This is the front end of a biopsy needle driver that works inside an MRI scanner's hole. It holds the needle's guide and the front ends of the driver's rods and screw.

Datum: needle axis, y up, mm.
- Guide: 7.94 mm spigot at (0, 0), changed by hand; an O-ring on it grips in the 8 mm seat. The 1.6 mm needle is laid in from above.
- Slide rods: 8 mm, at (±17, −11), reaching 4 mm into the part.
- Feed screw's bush: 6 mm outside, 8 long, at (0, −16).
- Rods and screw need freedom endwise, as the plastic keel grows with heat.
- Keel's end face: 27 wide, y from −25 to −18, with M3 threads at (±10, −21.5).
- The driver tilts 5.5° about a point 267 mm behind this part's rear face. The hole is 120 mm across; keep 5 mm clear.
- The carriage may push against it with 90 N.
- Not magnetic; 40 a year.

Clearance in the tilted position sets the outline. The plate is 46 mm wide, from 25 mm below the needle to 10 mm above. With square lower corners it would reach 34 mm from the needle. Cut back 11 mm at 45° and rounded, they reach 27.3 mm. At 5.5° that makes 275 sin 5.5° + 27.3 cos 5.5° = 53.5 mm of the hole's 60.

I mill it from 8 mm polycarbonate, which is tough and not magnetic. All seats are cut in one set-up, so that guide, rods and screw line up.

The rods slip into 8.03 mm pockets 5 mm deep, which leaves 1 mm endwise. The bush is pressed into a 5.97 mm bore. A 5 mm slit opens the guide's seat upwards, so the needle goes in without touching. The screw holes leave 1.8 mm of wall below them.

CAD program (CadQuery, mm):

```python
"""Nose plate. The needle goes in through the wide slit without touching. Feed screw and rods float endwise in it, as the keel grows with heat.
Its lower corners are cut back to clear the scanner's hole."""

import cadquery as cq

FEED_Y = -16
ROD_X = 17
ROD_Y = -11
ROD_D = 8
ROD_SEATS = (10, 5)
BOW_Y = (-25, -18)
NOSE_SCREW_X = 10
NOSE_CUT = 11
SLED_W = 46
NOSE_SLIT = 5
GUIDE_SEAT = 8
NOSE_T = 8
NOSE_TOP = 10
BUSH_SEAT = 5.97
CLEAR = {2.5: 2.9, 3: 3.4, 4: 4.5, 5: 5.5, 6: 6.6, 8: 9, 10: 11, 12: 13.5, 16: 17.5}
SIDES = (-1, 1)
LEAD_IN = 0.3  # the chamfer at the mouth of a hole

NOSE_SCREWS = [(s * NOSE_SCREW_X, sum(BOW_Y) / 2) for s in SIDES]
RODS = [(s * ROD_X, ROD_Y) for s in SIDES]

half = [(SLED_W / 2 - NOSE_CUT, BOW_Y[0]), (SLED_W / 2, BOW_Y[0] + NOSE_CUT), (SLED_W / 2, NOSE_TOP)]
plate = (
    cq.Workplane("XY")
    .polyline(half + [(-x, y) for x, y in reversed(half)])
    .close()
    .extrude(NOSE_T)
    .edges("|Z")
    .fillet(5)
)

# needle guide with its slit, and the screw holes, from the top
plate = (
    plate.faces(">Z")
    .workplane(origin=(0, 0, 0))
    .pushPoints([(0, 0)])
    .cskHole(GUIDE_SEAT, GUIDE_SEAT + 2 * 0.5, 90)
    .pushPoints([(0, NOSE_TOP / 2)])
    .rect(NOSE_SLIT, NOSE_TOP)
    .cutThruAll()
    .pushPoints(NOSE_SCREWS)
    .hole(CLEAR[3])
)

# feed bush and rod seats, from below, where the workplane's y runs towards -y
rod_seat = ROD_D + 0.03
plate = (
    plate.faces("<Z")
    .workplane(origin=(0, 0, 0))
    .pushPoints([(0, -FEED_Y)])
    .cskHole(BUSH_SEAT, BUSH_SEAT + 2 * LEAD_IN, 90)
    .pushPoints([(x, -y) for x, y in RODS])
    .cskHole(rod_seat, rod_seat + 2 * LEAD_IN, 90, depth=ROD_SEATS[1])
)

result = plate
```
